- Carries a hand knob's turn through a hollow grinding spindle to a rack in the cross slide at the front.
- Datum: the spindle's rear end, on its axis.
- Spindle: 16 mm bore, from 0 to 94 mm forward. The shaft must go in from behind.
- Rack: module 0.8, 20°, 7 mm wide, from 99.7 to 106.7 mm forward, its pitch line 6.8 mm off the axis.
- Slide: a slot 6.4 mm wide and 31 mm long, from 106.7 to 109.7 mm forward, should stop the travel at 12.5 mm each way.
- Crank on the spindle's end: a 2.5 mm wall from 0 rearward, with a 12.5 mm hole. It has to keep the shaft in.
- Knob: 12 mm bore, 16 mm deep, starting 2.6 mm rearward; M5 set screw at 7.6 mm.
- Worst load: 3 N m at the knob, slide jammed.
- Way oil, a little grit; 1,000 a year.

Shaft and pinion are one piece of 42CrMo4, turned and then hobbed. The 6.8 mm pitch radius at module 0.8 gives 17 teeth. Their tips measure 15.2 mm, so the pinion passes through the 16 mm bore.

A neck 11 mm thick and 14 mm long follows the teeth. Without it the hob would cut into the 15.96 mm journal. The teeth are the weakest place: 3 N m at 6.8 mm gives 441 N. If one tooth takes it all at its tip, its root sees 441 × 1.8 / (6.3 × 1.19² / 6) = 534 MPa, hence the alloy steel.

The 6 mm pilot in front meets the ends of the 31 mm slot, which gives 12.5 mm each way.

At the rear the journal steps down to 11.96 mm, 0.1 mm inside the spindle's end. The crank's wall catches that shoulder, while the thinner end passes through to the knob. A flat there takes the set screw.

The part in CadQuery (millimetres):

```python
"""Pinion shaft; z runs rearward from the front face of the teeth, which lies 106 mm forward of the spindle's rear end."""

from math import acos, cos, degrees, pi, radians, sin, tan
import cadquery as cq

EDGE = 0.5  # usual chamfer
SLIDE_PLAY = 0.04
BORE_PLAY = 0.1
FLANGE_GAP = 0.5
RIM_T = 7
GROOVE_W = 6.5
RIM_Z = -FLANGE_GAP - RIM_T
FLANGE_Z = RIM_Z - GROOVE_W
SPINDLE_BORE = 16
TAIL_END = 77
FLAT_DEPTH = 1
FLAT_W = 7
DOVE_PLATE_T = 16.5
DOVE_Z = FLANGE_Z - DOVE_PLATE_T
MODULE, TEETH, BACKLASH, PRESSURE_ANGLE = 0.8, 17, 0.06, 20
PITCH_R = MODULE * TEETH / 2
PILOT_D = 6
PILOT_L = 3
PINION_W = 6.5
PINION_NECK = 11
PINION_NECK_L = 14
PINION_Z = DOVE_Z + 1.5
STUB_D = 12
CRANK_Z = 67.5
CRANK_T = 12
KNOB_Z = CRANK_Z + CRANK_T + BORE_PLAY
KNOB_BORE_L = 16
KNOB_SCREW_Z = 5
STUB_END = KNOB_Z + KNOB_BORE_L - 1


def polar(r, angle):
    return r * cos(radians(angle)), r * sin(radians(angle))


def pinion_tooth():
    base, tip = PITCH_R * cos(radians(PRESSURE_ANGLE)), PITCH_R + MODULE
    involute = lambda r: tan(acos(base / r)) - acos(base / r)
    flank = [polar(r, degrees((pi * MODULE / 2 - BACKLASH) / (2 * PITCH_R) + involute(PITCH_R) - involute(r))) for r in (base, PITCH_R, tip)]
    other = [(x, -y) for x, y in flank]
    return (
        cq.Workplane("XY")
        .lineTo(*flank[0])
        .threePointArc(flank[1], flank[2])
        .lineTo(*other[2])
        .threePointArc(other[1], other[0])
        .close()
        .extrude(PINION_W)
    )


shoulder, end, journal, stub = TAIL_END - BORE_PLAY - PINION_Z, STUB_END - PINION_Z, SPINDLE_BORE - SLIDE_PLAY, STUB_D - SLIDE_PLAY
root, neck_end, tooth = 2 * PITCH_R - 2.5 * MODULE, PINION_W + PINION_NECK_L, pinion_tooth()

shaft = (
    cq.Workplane("XY", origin=(0, 0, -PILOT_L))
    .circle(PILOT_D / 2).extrude(PILOT_L)
    .faces("<Z").chamfer(EDGE)
    .faces(">Z").workplane().circle(root / 2).extrude(PINION_W)
    .faces(">Z").workplane().circle(PINION_NECK / 2).extrude(PINION_NECK_L)
    .faces(">Z").workplane().circle(journal / 2).extrude(shoulder - neck_end)
    .faces(">Z").chamfer(EDGE)
    .faces(">Z").workplane().circle(stub / 2).extrude(end - shoulder)
    .faces(">Z").chamfer(EDGE)
)

for i in range(TEETH):
    shaft = shaft.union(tooth.rotate((0, 0, 0), (0, 0, 1), -90 + i * 360 / TEETH))

# flat for the knob's set screw
flat = cq.Workplane("XY").box(STUB_D, 2 * FLAT_DEPTH, FLAT_W).translate((0, STUB_D / 2, KNOB_Z + KNOB_SCREW_Z - PINION_Z))

result = shaft.cut(flat)
```
